Datum: floor of the mower's tub, under the battery's centre; x rearward, y sideways, z up, in mm.

- Holds the battery down and carries the main circuit board above it.
- Battery: 76 (x) × 130 (y), top at z = 70.8, 1.5 kg. A foam pad on it needs a ceiling at 73.6. Its lead leaves from the rear face.
- Four bosses for 3.9 thread-forming screws at x = ±20, y = ±76.5, tops at z = 11.
- Board: x from −38 to 114, y ±66, underside at z = 83. Its 2.9 thread-forming screws are at (−33, ±61), (109, ±61) and (32, 0).
- Cables run under the board behind the battery, so that space stays open.
- The mower is turned over for blade changes: 15 N of battery, plus the foam's push.
- Inside a sealed body. 3,000 a year.

One moulding does both jobs: a box over the battery whose roof runs on rearward as a shelf for the board. Glass-filled polypropylene keeps the 76 mm overhang stiff at low cost.

Walls and roof are 2.5 mm, with about 1° of draft. Under the shelf everything is cut away for the cables except a turned-down edge, 11 mm deep at the battery and about 7 at the far end. That edge stiffens the shelf.

With no rear wall, the battery could slide back. A cross rib 2 mm thick hangs 14 mm from the ceiling just behind it and overlaps its top by 11.

Four lugs, 3 mm thick, reach out to the bosses, clear of the board's edge, so the cover can come off with the board on it. Five posts lift the board 6.9 above the roof. Their holes run on through the roof, which gives the screws 9.4 mm of depth. The front wall has a large window, formed by the same core.

CAD program (build123d, mm):

```python
"""Battery cover, placed as in the mower: the origin lies on the ground under the rear axle, and the brief's datum is at (-72, 0, 117)."""

import math
from build123d import *

WALL = 3  # chassis tub
SKIN = 2.5  # covers and shells
SKIN_R = 1.2
ROOT_R = 0.7
RIB_DRAFT = math.tan(math.radians(0.6))
BIG = dict(boss=8, pilot=3.1, clear=4.4, well=9.4, ring=4)  # for 3.9 thread-forming screws
SMALL = dict(boss=6.4, pilot=2.3, clear=3.3, well=6.8, ring=3)  # for 2.9 thread-forming screws


def pairs(spots):
    """Each spot and its twin on the other side."""
    return [(x, s * y) for x, y in spots for s in ((1, -1) if y else (1,))]


def rect(x0, x1, y0, y1, r):
    return [(x0, y0, r), (x0, y1, r), (x1, y1, r), (x1, y0, r)]


FLOOR_Z = 114
FLOOR_TOP = FLOOR_Z + WALL
BOSS_Z = FLOOR_TOP + 11  # top of the bosses on the floor
BATTERY_X = -72
BATTERY_SIZE = (76, 130, 68)
PAD_SET = 2.8
BATTERY_Z = FLOOR_TOP + PAD_SET
BRIDGE_ROOF = BATTERY_Z + BATTERY_SIZE[2] + PAD_SET
BATTERY = rect(BATTERY_X - BATTERY_SIZE[0] / 2, BATTERY_X + BATTERY_SIZE[0] / 2, -BATTERY_SIZE[1] / 2, BATTERY_SIZE[1] / 2, 6)
BRIDGE_SCREWS = pairs([(BATTERY_X - 20, 76.5), (BATTERY_X + 20, 76.5)])
MAIN_BOARD_Z = 200
MAIN_BOARD = rect(-110, 42, -66, 66, 3)
MAIN_BOARD_SCREWS = pairs([(-105, 61), (37, 61), (-40, 0)])
BRIDGE = rect(BATTERY[0][0], MAIN_BOARD[2][0], BATTERY[0][1], BATTERY[1][1], 6)  # the battery cover runs on as the board's shelf


def outline(corners, inset=0, z=0):
    """A closed outline with round corners, set in by inset, at height z."""
    points = [Vector(x, y, z) for x, y, _ in corners]
    turn = math.copysign(1, sum(a.X * b.Y - b.X * a.Y for a, b in zip(points, points[1:] + points[:1])))
    arcs = []
    for k, (_, _, radius) in enumerate(corners):
        into, out = (points[k] - points[k - 1]).normalized(), (points[(k + 1) % len(points)] - points[k]).normalized()
        bend = math.atan2(into.cross(out).Z, into.dot(out))
        corner = points[k] + Vector(0, 0, turn).cross(into + out) * (inset / (1 + into.dot(out)))
        reach = max(radius - math.copysign(1, bend * turn) * inset, 0.5) * math.tan(abs(bend) / 2)
        arcs.append(Edge.make_tangent_arc(corner - into * reach, into, corner + out * reach))
    return Wire([e for a, b in zip(arcs, arcs[1:] + arcs[:1]) for e in (a, Edge.make_line(a @ 1, b @ 0))])


def stack(corners, *levels, on=Plane.XY):
    """A drafted body: the outline lofted through levels of (height, inset)."""
    return Solid.make_loft([on * outline(corners, inset, z) for z, inset in levels], ruled=True)


def across(corners, inset=0, reach=200):
    """A side profile of corners (x, z, radius), drawn right across the robot."""
    return Solid.extrude(Face(Plane.XZ * outline(corners, inset, -reach)), (0, -2 * reach, 0))


def rod(x, y, z0, z1, d, on=Plane.XY):
    """A plain cylinder: a pin, or a hole."""
    return on * Solid.make_cylinder(d / 2, abs(z1 - z0), Plane((x, y, min(z0, z1))))


def post(x, y, root, tip, d, on=Plane.XY):
    """A drafted boss or core pin, d across at its tip and wider toward its root."""
    length = abs(tip - root)
    return on * Solid.make_cone(d / 2 + length * RIB_DRAFT, d / 2, length, Plane((x, y, root), z_dir=(0, 0, tip - root)))


def pilot(x, y, mouth, floor, size, on=Plane.XY):
    """The cored hole for a thread-forming screw; it is drafted, and has its size 5 in from the mouth."""
    return post(x, y, mouth, floor, size["pilot"] - 2 * (abs(floor - mouth) - 5) * RIB_DRAFT, on)


def rounded(body, radius, end=-1):
    """The body with the edges of its top (or, end = 0, its bottom) rounded."""
    return body.fillet(radius, body.faces().sort_by(Axis.Z)[end].edges())


def corners_of(body, inside=True, where=lambda middle: True):
    """The body's sharp inside (or outside) edges whose middles lie where it says."""
    sides = {}
    for face in body.faces():
        for edge in face.edges():
            sides.setdefault(edge, []).append(face)
    normals = {edge: [face.normal_at(edge @ 0.5) for face in faces] for edge, faces in sides.items() if len(faces) == 2 and where(edge @ 0.5)}
    return [edge for edge, (a, b) in normals.items() if a.get_angle(b) > 30 and (a.cross(b).dot(edge % 0.5) < 0) == inside]


def cut(*shapes):
    add(list(shapes), mode=Mode.SUBTRACT)


def bridge_openings():
    """A window in the battery cover's front wall, and all that is cut away under the board's shelf."""
    back = BATTERY[2][0]
    window = [(-48, BOSS_Z - 8, 1), (-45, BRIDGE_ROOF - 14, 6), (45, BRIDGE_ROOF - 14, 6), (48, BOSS_Z - 8, 1)]
    relief = [(back - 4, BOSS_Z - 8, 1), (back + 3, BRIDGE_ROOF - 11, 8), (back + 130, BRIDGE_ROOF - 4, 1), (back + 130, BOSS_Z - 8, 1)]
    return [stack(window, (BATTERY_X - 90, 0), (BATTERY_X, 0), on=Plane.YZ), across(relief)]


top, back, side = BRIDGE_ROOF + SKIN, BATTERY[2][0], BATTERY_SIZE[1] / 2
with BuildPart() as bridge:
    add(stack(BRIDGE, (BOSS_Z, -4.2), (top, -3)))
    add([stack(rect(x - 7, x + 7, y - math.copysign(11, y), y + math.copysign(5.5, y), 4), (BOSS_Z, 0), (BOSS_Z + WALL, 0)) for x, y in BRIDGE_SCREWS])
    cut(rounded(stack(BRIDGE, (BOSS_Z - 1, -1.7), (BRIDGE_ROOF, -0.5)), SKIN_R), *bridge_openings())
    add(stack(rect(back + 0.5, back + 2.5, 3 - side, side - 3, 0.6), (BRIDGE_ROOF - 14, 0.2), (BRIDGE_ROOF + 1, 0)))  # the battery's rear stop
    fillet(corners_of(bridge.part, where=lambda p: abs(p.Z - BRIDGE_ROOF) < 0.1 and abs(p.X - back) < 3), ROOT_R)
    add([post(x, y, top - 1, MAIN_BOARD_Z, SMALL["boss"]) for x, y in MAIN_BOARD_SCREWS])
    cut(*(rod(x, y, BOSS_Z, BOSS_Z + WALL, BIG["clear"]) for x, y in BRIDGE_SCREWS), *(pilot(x, y, MAIN_BOARD_Z, BRIDGE_ROOF, SMALL) for x, y in MAIN_BOARD_SCREWS))

result = bridge.part
```
